The operator of a medical console turns and tilts its upright touchscreen by hand. The bezel frames the screen and gives that hand a hold beside its lower right corner. Datum: screen centre, rear face of the bezel; mm.

- The screen's glass, 228 x 304, stands 6 forward of the datum face.
- Its metal flange, 280 x 312 and 2 thick, lies behind the bezel, with M4 clearance holes at x ±133, y −145, −20 and 145. The M4 x 8 screws come from behind, and nothing may show in front.
- A rear housing, 292 wide, runs from y −176 to 174; the bezel must cover its edge.
- A 5 mm panel lamp sits at x 108, y −168.
- Load: 100 N on the handhold, in any direction.
- Flame-retardant, wiped with disinfectant. Quantity: 200 a year.

Frame and handhold can be one flat piece, so the bezel is routed from 10 mm flame-retardant ABS sheet. No tool is needed, and the outline can be changed at will.

The frame is 300 mm wide and covers the housing's edge by 4 mm at the sides. The window is 230 x 306 mm, 1 mm clear of the glass along its sides. Its corners have a radius of 2 mm, which leaves 0.6 mm at a square corner of the glass; 3.5 mm would overlap it by 0.04 mm. The outline's front edge is rounded to 5 mm for the hand and the cloth, and the window's to 1 mm.

At the lower right the sheet runs out to about x 199, with a finger opening 134 mm high in it. The strip outside the opening is about 17 mm wide. Square edges would press into the fingers just where they pull, so the opening is rounded to 3 mm, front and back, and so is the outline's rear edge. That edge is rounded all the way round, which still leaves at least 1 mm of flat beyond the housing. Taken as a beam held at both ends, it sees 100 × 134 / 8 = 1.7 N m from 100 N, or about 7 MPa with its edges rounded, which ABS carries with ease.

Six seats for M4 heat-set inserts are 7 mm deep from behind. They leave 3 mm of sheet in front, so no screw shows. A 5 mm hole takes the lamp.

The model, in CadQuery:

```python
"""Display bezel."""

import cadquery as cq

SIDES = (-1, 1)


def outline(corners):
    """A closed outline through (x, y) corners; a third number rounds the corner."""
    points = [(x, y) for x, y, _ in corners]
    sketch = cq.Sketch().polygon([*points, points[0]])
    for x, y, radius in corners:
        sketch = sketch.vertices(cq.selectors.NearestToPointSelector((x, y, 0))).fillet(radius).reset()
    return sketch


BEZEL = 10
SCREEN = (230, 306)
BEZEL_HOLES = [(s * 133, y) for s in SIDES for y in (-145, -20, 145)]
LAMP_AT = (108, -168)

bezel = (
    cq.Workplane("XY")
    .placeSketch(outline([(-150, 178, 14), (-150, -186, 14), (20, -214, 500), (182, -214, 50), (202, -120, 200), (188, -26, 20), (150, -26, 8), (150, 178, 14)]))
    .extrude(BEZEL)
)
bezel = bezel.faces(">Z").edges().fillet(5)
bezel = bezel.faces("<Z").edges().fillet(3)  # the hand reaches behind the handhold

screen = cq.Workplane("XY").rect(*SCREEN).extrude(BEZEL).edges("|Z").fillet(2)  # clears the square corners of the glass
bezel = bezel.cut(screen)
bezel = (
    bezel.faces(">Z")
    .edges(cq.selectors.BoxSelector((-117, -155, -1), (117, 155, BEZEL + 1), boundingbox=True))
    .fillet(1)
)

# finger opening
opening = (
    cq.Workplane("XY")
    .placeSketch(outline([(151, -46, 6), (174, -46, 8), (184, -120, 150), (171, -180, 6), (151, -180, 6)]))
    .extrude(BEZEL)
)
bezel = bezel.cut(opening)
bezel = (
    bezel.faces("<Z or >Z")
    .edges(cq.selectors.BoxSelector((145, -185, -1), (186, -40, BEZEL + 1), boundingbox=True))
    .fillet(3)  # the opening, front and back
)

# seats of heat-set inserts, from the back
bezel = bezel.cut(cq.Workplane("XY").pushPoints(BEZEL_HOLES).circle((4 + 1) / 2).extrude(7))
bezel = bezel.cut(cq.Workplane("XY").center(*LAMP_AT).circle(5 / 2).extrude(BEZEL))

result = bezel
```
